This is the floor of a three-pole contactor, 230 V and 9 A per pole, where arcs are broken. Datum: its centre on the panel's face, in mm; its mounting plate's front is at z 2.5.

Poles lie at x −19, 0 and 19. Each has two brass contacts, 12 wide and 2 thick, from y ±7.5 to ±47, their backs at z 28. They take 2.9 × 9.5 tapping screws at y ±26 and M4 terminal screws at ±42, reaching z 22. Round each terminal screw's thread, a collar 6 across stands 0.5 below the contact's back.

A carrier, 74 × 12, rests at z 6 and rises 5.5 with three bridges, 9 × 30. Its fins, 2 × 21, stand at x ±11.3. The magnet housing lands at z 38, with 4.2 mm tapping screws at (34.5, 44) and (−34.5, −44). M4 plate screws are at (−34.5, 41) and (34.5, −41).

Between terminals keep 6.4 through air and 9.5 over surfaces. Output is 4,000 a year.

Arcs burn beside these walls, so the base is BMC, a thermoset that does not melt. It is compression moulded, which suits thick, simple walls, and all fixings are screws because the material is too brittle for snaps.

Each pole has a chamber 14 mm wide at its mouth. On the 19 mm pitch that leaves 5 mm of wall between arcs, 2.6 mm where it is rebated. The carrier's slot has to cut through these walls. Rebates 22.4 mm long therefore let its fins overlap them by (21 − 12.8) / 2 = 4.1 mm at each side of the slot.

Barriers between the terminals reach 2.5 mm past the contacts' ends. The shortest way round one is 2.9 + 5.5 + 2.9 = 11.3 mm, above the 9.5 mm asked.

Contact screws bite in 2.6 mm holes, and 6.6 mm holes clear the terminal screws' ends and the 6 mm collars round them. Housing and plate screws use opposite corners, so neither blocks the other. Pockets from both faces core out the thick parts.

CAD program (CadQuery, mm):

```python
"""Contact base."""

import math
import cadquery as cq

CENTRE = [(0, 0)]
DRAFT, GUIDE_DRAFT = 1, 0.5


def corners(x, y):
    return [(-x, y), (x, y), (x, -y), (-x, -y)]


PLATE_T = 2.5
FOOT_Z = 6.5
FRAME_W = 82
FRAME_H = 69
BASE_TOP = 38
POLE_PITCH = 19
POLES = [(k * POLE_PITCH, 0) for k in (-1, 0, 1)]
BARRIERS, BARRIER_REACH = [(s * POLE_PITCH / 2, 0) for s in (-1, 1)], 2.5  # past the power terminals' ends, for creepage
EAR_X = 34.5
EARS, FEET = [(EAR_X, 44), (-EAR_X, -44)], [(-EAR_X, 41), (EAR_X, -41)]
SEAT_Z = 28
STRAP_W = 12
STRAP_TO = 47
FIXING_Y = 26
TERMINAL_Y = 42
CARRIER_L = 74
CARRIER_W = 12
CARRIER_Z = 6
FIN_X = 11.3
FIN_T = 2
FIN_W = 21
FINS = [(-FIN_X, 0), (FIN_X, 0)]


def drafted(sketch, z0, z1, at=CENTRE, draft=DRAFT):
    """Extrudes a sketch from z0 to z1, narrowing by the draft, at each place."""
    solid = cq.Workplane("XY", origin=(0, 0, z0)).placeSketch(sketch).extrude(z1 - z0, taper=draft).val()
    return cq.Workplane("XY").pushPoints(at).eachpoint(lambda loc: solid.moved(loc))


def slab(w, h, z0, z1, at=CENTRE, r=0, draft=DRAFT):
    plan = cq.Sketch().rect(w, h)
    if r:
        plan = plan.vertices().fillet(r).reset()
    return drafted(plan, z0, z1, at, draft)


def post(d, z0, z1, at=CENTRE, draft=DRAFT):
    return drafted(cq.Sketch().circle(d / 2), z0, z1, at, draft)


def at_poles(y):
    return [(x, side * y) for side in (1, -1) for x, _ in POLES]


def ears(points, z0, z1):
    """Screw ears that run back into the frame."""
    places = [(x - math.copysign(1, x), y - math.copysign(6, y)) for x, y in points]
    return slab(14, 22, z0, z1, places, r=3, draft=GUIDE_DRAFT)


result = (
    slab(FRAME_W, FRAME_H, PLATE_T, BASE_TOP, r=2.5, draft=GUIDE_DRAFT)
    .union(slab(3 * POLE_PITCH, 2 * STRAP_TO + 2, PLATE_T, BASE_TOP, r=1.5, draft=GUIDE_DRAFT))
    .union(slab(6, 2 * (STRAP_TO + BARRIER_REACH), PLATE_T, BASE_TOP, BARRIERS, draft=GUIDE_DRAFT))
    .union(ears(EARS, PLATE_T, BASE_TOP))
    .cut(post(3.8, BASE_TOP, BASE_TOP - 14, EARS))
    .union(ears(FEET, PLATE_T, FOOT_Z))
    .cut(post(4.8, FOOT_Z, PLATE_T, FEET))
    .cut(slab(STRAP_W + 0.7, 110, BASE_TOP, SEAT_Z, POLES))  # contact seats
    .cut(slab(14, 38, BASE_TOP, CARRIER_Z, POLES, r=2))  # arc chambers
    .cut(slab(CARRIER_L + 1, CARRIER_W + 0.8, BASE_TOP, CARRIER_Z, draft=GUIDE_DRAFT))
    .cut(slab(FIN_T + 1.4, FIN_W + 1.4, BASE_TOP, CARRIER_Z, FINS, draft=GUIDE_DRAFT))
    .cut(post(2.6, SEAT_Z, SEAT_Z - 9, at_poles(FIXING_Y)))
    .cut(post(6.6, SEAT_Z, SEAT_Z - 7, at_poles(TERMINAL_Y)))
    .cut(slab(9, 21, BASE_TOP, CARRIER_Z, corners(33.3, 20.5), r=2))  # coring
    .cut(slab(14, 23, PLATE_T, SEAT_Z - 11, at_poles(33.5), r=2))
    .cut(post(7, PLATE_T, BASE_TOP - 17, EARS))
)
```
